Needed: 300 a year of the piece that holds the outer end of an arm's socket in a drone's hub.

It stands between two plates whose inner faces are 48 mm apart; z = 0 on the lower face, y = 0 on the arm's centre line. The socket is a tube of 41.8 mm with a collar, 44 mm across and 5.5 mm long, at its outer end. Its axis crosses the piece's middle plane at z = 28.9 and rises outward by 6°. The collar's inner face lies 1.8 mm outward of that plane, measured along the axis. Glue takes 0.1 mm all round. The upper plate is cut away for 19.5 mm on each side of centre. Both plates have 3.4 mm holes at y = -25.5 and 4.05 mm holes at y = 25.5, the latter for hollow dowels of 4 × 3.1 mm, at least 4.5 long, round M3 screws. Battery bays leave 31 mm to each side.

Full thrust pushes the socket up with 650 N. A 3 g landing can press up on the lower edge with 980 N. It works outdoors.

The socket is nearly as tall as the gap between the plates: its top would break through a plain 48 mm block. So the upper edge rises in an arch of radius 24 round the bore, to z = 52.9, inside the upper plate's cut-out. Fillets of 6 mm lead into it.

I mill it from 6061-T6, 9 mm thick, from both sides, then tilt it by 6° for the 42.0 mm bore and a 44.2 mm counterbore. The collar beds against the counterbore's step, which fixes the socket along the arm while the glue sets. The arch is 3 mm thick round the bore and thins to about 1.3 mm where the counterbore leaves the outer face. Below the bore 7 mm remains for landing loads.

Each edge has two M3 threads; those at y = 25.5 begin with a reamed dowel seat 2.7 mm deep. The outer upright corners are bevelled by 2 mm. The piece is tumbled and anodised.

CAD program (FreeCAD, mm):

```python
"""Outer bulkhead."""

import math
import FreeCAD as App
import Part
from FreeCAD import Vector

DIHEDRAL, AXIS_Z = 6, 6
GLUE = 0.1  # bond line
PRESS = 0.03  # of a dowel in its reamed hole
TAP_DRILL = {2.5: 2.05, 3: 2.5, 4: 3.3, 5: 4.2, 8: 7}
FRAME_H = 48
SCREW_Y = 25.5
OUTER_R = 218
BULKHEAD_HALF = 30.8
OUTER_T = 9
ARCH_R = 24
ARCH_FILLET = 6
CORNER_BEVEL = 2
FRAME_THREAD, FRAME_DRILL = 9.5, 12
DOWEL_D = 4
DOWEL_SEAT = 2.7
OUTER_DOWEL_Y = SCREW_Y
MOUTH = 226.5
SLEEVE_D = 41.8
COLLAR_D, COLLAR_L = 44, 5.5


def cos(angle):
    return math.cos(math.radians(angle))


def tan(angle):
    return math.tan(math.radians(angle))


def axis_height(r):
    return AXIS_Z + r * tan(DIHEDRAL)


def posts(places, d, z0, z1):
    return [Part.makeCylinder(d / 2, z1 - z0, Vector(x, y, z0)) for x, y in places]


def frame_threads(dowel_y):
    """Two M3 in a bulkhead's top edge and two in its bottom edge; one of each pair has a dowel's seat."""
    places = [(0, -SCREW_Y), (0, SCREW_Y)]
    holes = []
    for d, depth in ((3, FRAME_THREAD), (TAP_DRILL[3], FRAME_DRILL)):
        holes += posts(places, d, 0, depth)
        holes += posts(places, d, FRAME_H - depth, FRAME_H)
    for z in (0, FRAME_H - DOWEL_SEAT):
        holes += posts([(0, dowel_y)], DOWEL_D - PRESS, z, z + DOWEL_SEAT)
    return holes


def on_arm_axis(r):
    return App.Placement(Vector(0, 0, axis_height(r)), App.Rotation(Vector(0, 1, 0), 90 - DIHEDRAL))


def bulkhead_plan():
    """The rectangle with the arch over its top edge, on the bulkhead's inner face."""
    x = -OUTER_T / 2
    arch = Vector(x, 0, axis_height(OUTER_R))
    rise = FRAME_H + ARCH_FILLET - arch.z
    reach = math.sqrt((ARCH_R + ARCH_FILLET) ** 2 - rise ** 2)

    def shoulder(side):
        centre = Vector(x, side * reach, FRAME_H + ARCH_FILLET)
        on_edge = Vector(x, side * reach, FRAME_H)
        on_arch = arch + (centre - arch) * (ARCH_R / (ARCH_R + ARCH_FILLET))
        inward = (on_edge + on_arch) * 0.5 - centre
        middle = centre + inward * (ARCH_FILLET / inward.Length)
        return on_edge, middle, on_arch

    left, right = shoulder(-1), shoulder(1)
    outline = Part.makePolygon([
        right[0],
        Vector(x, BULKHEAD_HALF, FRAME_H),
        Vector(x, BULKHEAD_HALF, 0),
        Vector(x, -BULKHEAD_HALF, 0),
        Vector(x, -BULKHEAD_HALF, FRAME_H),
        left[0],
    ])
    arcs = [
        Part.Arc(*left).toShape(),
        Part.Arc(left[2], arch + Vector(0, 0, ARCH_R), right[2]).toShape(),
        Part.Arc(right[2], right[1], right[0]).toShape(),
    ]
    return Part.Face(Part.Wire(outline.Edges + arcs))


COLLAR_SEAT = MOUTH - COLLAR_L - OUTER_R / cos(DIHEDRAL)  # along the arm, from the outer bulkhead's middle

part = bulkhead_plan().extrude(Vector(OUTER_T, 0, 0))
corners = [
    e for e in part.Edges
    if abs(e.CenterOfMass.x - OUTER_T / 2) < 0.01 and abs(abs(e.CenterOfMass.y) - BULKHEAD_HALF) < 0.01
]
part = part.makeChamfer(CORNER_BEVEL, corners)

sleeve = Part.makeCylinder(SLEEVE_D / 2 + GLUE, 3 * OUTER_T, Vector(0, 0, -1.5 * OUTER_T))
collar = Part.makeCylinder(COLLAR_D / 2 + GLUE, OUTER_T, Vector(0, 0, COLLAR_SEAT))
for bore in (sleeve, collar):
    part = part.cut(bore.transformed(on_arm_axis(OUTER_R).toMatrix()))
for hole in frame_threads(OUTER_DOWEL_Y):
    part = part.cut(hole)

result = part
Part.show(result)
```
